Please design the tyre for a 125 mm caster wheel on hand-pushed trolleys. Measure from the wheel's axis and middle plane.

Two steel discs, riveted together at the middle plane, hold the tyre between them without glue. On each side, the disc's dish rises from 29.7 mm radius, 3 mm from the middle plane, to 31.6 mm radius at 14 mm. Its lip then runs outward, with its inner face 15.5 mm from the middle plane at 33 mm radius and 16.5 mm at 38 mm, where it ends. The fork's legs stand 23 mm to each side, and 2 mm grit must pass between, with about 1.2 mm of wheel play.

The wheel carries 800 N at up to 4 km/h, crosses 5 mm sills and takes 150 N sideways. It should be quiet on concrete. Floors are dusty and sometimes wet, never oily. 200,000 a year.

Quiet running on concrete asks for a solid rubber tyre, and without oil natural rubber will do. At 80 Shore A it is firm enough for a hand-pushed load. It is compression moulded between two sidewall plates and a split tread ring.

The bore follows the discs' dishes but is about 0.7 mm tighter, and the sides are 0.3 mm proud under the lips. Riveting the discs squeezes this out, so the tyre holds by form sideways and by friction round the rim.

The section is widest just outside the lips, 37 mm, and narrows towards the tread. With five low ribs on each side it measures 37.6 mm. That leaves 4.2 mm to each leg, or 3 mm after the wheel's play.

The tread is crowned by 1 mm over its 23 mm width. Its three grooves are 2 mm wide and 1.4 mm deep at the middle; the split ring opens to free them.

CAD program (CadQuery, mm):

```python
"""Tyre."""

import math

import cadquery as cq

WHEEL_R = 62.5
BEYOND = 140  # reaches past any piece
DISC_T, RIM_R, RIM_Y = 1.5, 38, 18
WEB_R, DISH_R, DISH_Y, DISH_BEND = 28, 30.5, 16.5, 3
TYRE_Y, BELT_R = 18.5, 43
TYRE_SQUEEZE, LIP_SQUEEZE = 0.8, 0.3  # the dishes and the lips press this far into the rubber
TREAD_Y, TREAD_DROP, WALL_ARC = 11.5, 1, 30
GROOVES, GROOVE_PITCH, GROOVE_W, GROOVE_DEPTH, GROOVE_R = 3, 5, 2, 1.4, 0.6
RIB_RADII, RIB_R = (39, 46.5, 51, 55, 58.5), 0.6


def disc_form(inset):
    """All that lies behind a rim disc's outer face, shrunk by inset: web, dish, lip."""
    lip_y = DISH_Y + (RIM_Y - DISH_Y) * (WHEEL_R - DISH_R) / (RIM_R - DISH_R)
    corners = [(WEB_R / 2, -BEYOND), (WHEEL_R, -BEYOND), (WHEEL_R, lip_y),
               (DISH_R, DISH_Y), (WEB_R, DISC_T), (WEB_R / 2, DISC_T)]
    outline = cq.Wire.makePolygon([cq.Vector(x, 0, y) for x, y in corners], close=True)
    bends = [v for v in outline.Vertices() if WEB_R / 2 + 1 < v.X < RIM_R]
    outline = outline.fillet2D(DISH_BEND, bends)
    return (
        cq.Workplane("XZ")
        .newObject([outline])
        .toPending()
        .offset2D(-inset)
        .revolve(360, (0, 0), (0, 1))
    )


# the bore follows the dishes
seat = (
    cq.Workplane("XY")
    .circle(RIM_R)
    .circle(WEB_R + DISC_T - TYRE_SQUEEZE)
    .extrude(BEYOND)
    .intersect(disc_form(DISC_T - TYRE_SQUEEZE).translate((0, 0, LIP_SQUEEZE - TYRE_SQUEEZE)))
)

# the side wall's arc, from the belt to the tread
shoulder = (WHEEL_R - TREAD_DROP, TREAD_Y)
run, fall = shoulder[0] - BELT_R, TYRE_Y - TREAD_Y
chord = math.hypot(run, fall)
out_x, out_y = fall / chord, run / chord
depth = math.sqrt(WALL_ARC**2 - (chord / 2) ** 2)
wall_x = (BELT_R + shoulder[0]) / 2 - depth * out_x
wall_y = (TYRE_Y + TREAD_Y) / 2 - depth * out_y
wall_mid = (wall_x + WALL_ARC * out_x, wall_y + WALL_ARC * out_y)

# the tread's arc, upright at the middle of the tyre
tread_arc = (TREAD_DROP**2 + TREAD_Y**2) / (2 * TREAD_DROP)
half_angle = math.asin(TREAD_Y / tread_arc) / 2
tread_mid = (WHEEL_R - tread_arc * (1 - math.cos(half_angle)), tread_arc * math.sin(half_angle))


def side_y(r):
    """Height of the tyre's side at radius r."""
    if r < BELT_R:
        bead_y = RIM_Y - DISC_T
        return bead_y + (TYRE_Y - bead_y) * (r - RIM_R) / (BELT_R - RIM_R)
    return wall_y + math.sqrt(WALL_ARC**2 - (r - wall_x) ** 2)


rubber = (
    cq.Workplane("XZ")
    .moveTo(RIM_R, 0)
    .lineTo(RIM_R, RIM_Y - DISC_T)
    .lineTo(BELT_R, TYRE_Y)
    .threePointArc(wall_mid, shoulder)
    .threePointArc(tread_mid, (WHEEL_R, 0))
    .close()
    .revolve(360, (0, 0), (0, 1))
)

ribs = (
    cq.Workplane("XZ")
    .pushPoints([(r, side_y(r)) for r in RIB_RADII])
    .circle(RIB_R)
    .revolve(360, (0, 0), (0, 1))
)

grooves = (
    cq.Workplane("XZ", origin=(WHEEL_R, 0, 0))
    .rarray(1, GROOVE_PITCH, 1, GROOVES)
    .rect(2 * GROOVE_DEPTH, GROOVE_W)
    .revolve(360, (-WHEEL_R, 0), (-WHEEL_R, 1))
    .edges("%CIRCLE")
    .fillet(GROOVE_R)
)

tyre = rubber.union(ribs).union(seat).cut(grooves).mirror("XY", union=True)

result = tyre
```
